A harness slides up and down on two rods at the back of a training machine. The rods hang on two horizontal members, 545 mm apart in height, between the tubes of a moving frame. Design that member. Its datum is the middle between the tubes.
- Frame tubes: steel, 38 mm outside, centres at ±196 mm. The joint is permanent.
- Front: two rod supports centred at ±93 mm, each with two M6 screws 56 mm apart.
- Rear: a cover on M8 studs at ±160 mm.
- A steel locking strip is welded to the front near +139 mm.
- Patient and harness push or pull on the rods with up to 1.6 kN at one member. When the trunk is turned with the full 720 N m, one rod is pushed and the other pulled, with up to 3.3 kN each at one member.
- 80 a year, painted with the frame.

Flat bar gives the rod supports a flat face without machining, so I saw the member from 40 × 20 mm S235, with the 40 mm upright. That height gives the supports and the strip's weld something to sit on.

The load comes from the front, across the 20 mm. Half of 1.6 kN acts at each rod, 84 mm in from the tube's face: 800 × 84 = 67 N m. With a 6 mm hole in the section, that is 30 MPa.

Turning the trunk loads the bar harder. The two forces of 3.3 kN are opposed and 186 mm apart. With the bar taken as resting on both tubes, each tube holds 3300 × 186 / 354 = 1734 N, and the bar bends at the rod with 1734 × 84 = 146 N m. With the same hole that is 64 MPa, well under the 225 MPa at which S235 of this thickness yields.

The ends are coped to the tubes' 19 mm radius. The bar is 354 mm long at its middle and fits closely against both tubes, so the welds have no gap to fill and the bar itself sets the tubes' spacing.

All six threads go straight through the 20 mm: four M6 for the supports and two M8 for the studs. They lie on one line at mid-height, so the bar can go in either way up.

The model, in build123d:

```python
"""Cross bar."""

from build123d import *

LEVER_X = 196
LEVER_D = 38
CROSS_BAR = (20, 40)
GUIDE_X = 93
HOLDER_PITCH = 56
PAN_POST_X = 160
DOWN = (Align.CENTER, Align.CENTER, Align.MAX)
Y = Vector(0, 1, 0)
Z = Vector(0, 0, 1)
SIDES = (1, -1)


def at(x, y, z, way=Z):
    """A place on a face; way points out of the face."""
    return Location(Plane((x, y, z), z_dir=way))


def drill(d, depth, places):
    with Locations(*places):
        Cylinder(d / 2, depth, align=DOWN, mode=Mode.SUBTRACT)


depth, height = CROSS_BAR
with BuildPart() as bar:
    with BuildSketch():
        Rectangle(2 * LEVER_X - LEVER_D / 2, depth)
        with Locations(*[(s * LEVER_X, 0) for s in SIDES]):
            Circle(LEVER_D / 2, mode=Mode.SUBTRACT)
    extrude(amount=height / 2, both=True)
    drill(6, depth, [at(s * GUIDE_X + x * HOLDER_PITCH / 2, -depth / 2, 0, -Y) for s in SIDES for x in SIDES])
    drill(8, depth, [at(s * PAN_POST_X, -depth / 2, 0, -Y) for s in SIDES])

result = bar.part
```
